- One side wall of a robot's 260 mm square, 1,850 mm high box column.
- Datum: middle of the foot, X to the right as seen from outside, Y up.
- Front and back walls, 220 mm wide, stand between this wall and its opposite.
- Foot: the turntable's M10 screws at X ±98 and ±120 and a Ø10 dowel at X 0, all 10 mm in from the outer face.
- Top: the head plate's M8 screws at X 10, -45 and -100 and a Ø8 dowel at X -72, on the same line.
- Two limit switches outside, centred at X 108, Y 475 and Y 1,695, each on two M4 screws 24 mm apart.
- Their 3 mm leads go into a cable channel inside, from X -54 to -4.
- The column bends under 6.7 kN m.
- 60 a year.

Screws enter this wall through its end faces, and that sets its thickness. An M10 thread in the middle of a 20 mm edge leaves 5 mm of steel on each side. Four such walls as a 260 mm box have a section modulus of 1.43 million mm³, so 6.7 kN m gives only 4.7 MPa before any openings. Stiffness and threads rule here, not strength.

The wall is laser-cut S235, as it welds well. It takes the full 260 mm of width, so the front and back walls butt against its inner face. Its two outer long edges are rounded to 8 mm.

Threads are cut after welding, and the foot is ground then too, so that the column stands square in spite of weld distortion. The foot threads are 24 mm deep and those at the top 18. A Ø8 hole at X -14, level with each switch, takes its lead, with a grommet, straight into the channel.

The model, in OpenSCAD:

```openscad
// Column far side.

$fn = 96;

PITCH = [[4, 0.7], [5, 0.8], [6, 1], [8, 1.25], [10, 1.5], [12, 1.75], [16, 2], [20, 2.5]];  // ISO 261, coarse
TIGHT = -0.02;
GROUND = 0.5;  // what grinding takes off a plate's face or end
eps = 0.01;

function both(size, middle = 0) = [middle - size, middle + size];

LIFT_DOWN = 470;  // to the buffers; the controller's stroke of 1300 ends 5 before each
LIFT_UP = 840;
LIFT_SPEED = 416;
LIFT_RAMP = 900;  // mm/s2, also in a stop, so that the cups keep twice their load
RUN_OUT = 9;  // what is left to the buffer after a stop
OVERRUN = round(pow(LIFT_SPEED, 2) / 2 / LIFT_RAMP) + RUN_OUT;  // the limit switches trip so far before the buffers
BASE_T = 30;
DRUM_H = 95;
DECK_Z = BASE_T + DRUM_H;
DECK_T = 30;
DECK_RECESS = 3;
RING_Z = DECK_Z + DECK_T - DECK_RECESS;
RING_H = 50;
TABLE_PLATE = 30;
TABLE_RECESS = 1.5;
TABLE_T = TABLE_PLATE - GROUND;
TABLE_Z = RING_Z + RING_H - TABLE_RECESS;
COLUMN = 260;
COLUMN_Z = TABLE_Z + TABLE_T;
COLUMN_H = 1850;
WALL = 20;
HALF = COLUMN / 2;
COLUMN_CORNER = 8;
MID_WALL = HALF - WALL / 2;
FOOT_BOLT = 98;  // three screws in each corner hold the column from below, so that the turntable can be milled as a plate
CARRIAGE_Z = 875;
CARRIAGE_H = 315;
HEAD_BOLT_XS = [-10, 45, 100];
HEAD_DOWEL_X = 72;
SWITCH_BOLTS = both(12);
SWITCH_X = HALF - 22;
FLAG_H = 60;
LIMIT_YS = [for (y = [OVERRUN - LIFT_DOWN - 2 * FLAG_H, LIFT_UP - OVERRUN]) CARRIAGE_Z + CARRIAGE_H - COLUMN_Z + y];
LEAD_HOLE_X = 14;  // the switches' leads go straight into the channels
LEAD_HOLE_D = 8;

function tap_drill(size) = round((size - lookup(size, PITCH)) * 20) / 20;

module wall_foot(xs) {
    for (x = xs)
        translate([x, 0, WALL / 2]) rotate([90, 0, 0]) children();
}

module wall_top(way, xs) {
    for (x = xs)
        translate([way * x, COLUMN_H, WALL / 2]) rotate([-90, 0, 0]) children();
}

// Holes go down from z = 0.
module drill(d, depth) {
    translate([0, 0, -depth]) cylinder(d = d, h = depth + eps);
}

// A blind thread is drilled two pitches deeper.
module tap(size, depth) {
    drill(tap_drill(size), depth + 2 * lookup(size, PITCH));
    drill(size, depth);
}

module side_wall() {
    translate([0, COLUMN_H, 0]) rotate([90, 0, 0])
        linear_extrude(COLUMN_H)
            hull() {
                translate([-HALF, 0]) square([COLUMN, WALL - COLUMN_CORNER]);
                for (x = both(HALF - COLUMN_CORNER))
                    translate([x, WALL - COLUMN_CORNER]) circle(COLUMN_CORNER);
            }
}

difference() {
    side_wall();

    // head
    wall_top(-1, HEAD_BOLT_XS) tap(8, 18);
    wall_top(-1, [HEAD_DOWEL_X]) drill(8 + TIGHT, 16);

    // limit switches and their leads
    for (y = LIMIT_YS) {
        for (b = SWITCH_BOLTS)
            translate([b + SWITCH_X, y, WALL]) tap(4, 11);
        translate([-LEAD_HOLE_X, y, WALL]) drill(LEAD_HOLE_D, WALL + eps);
    }

    // foot
    wall_foot(concat(both(FOOT_BOLT), both(MID_WALL))) tap(10, 24);
    wall_foot([0]) drill(10 + TIGHT, 20);
}
```
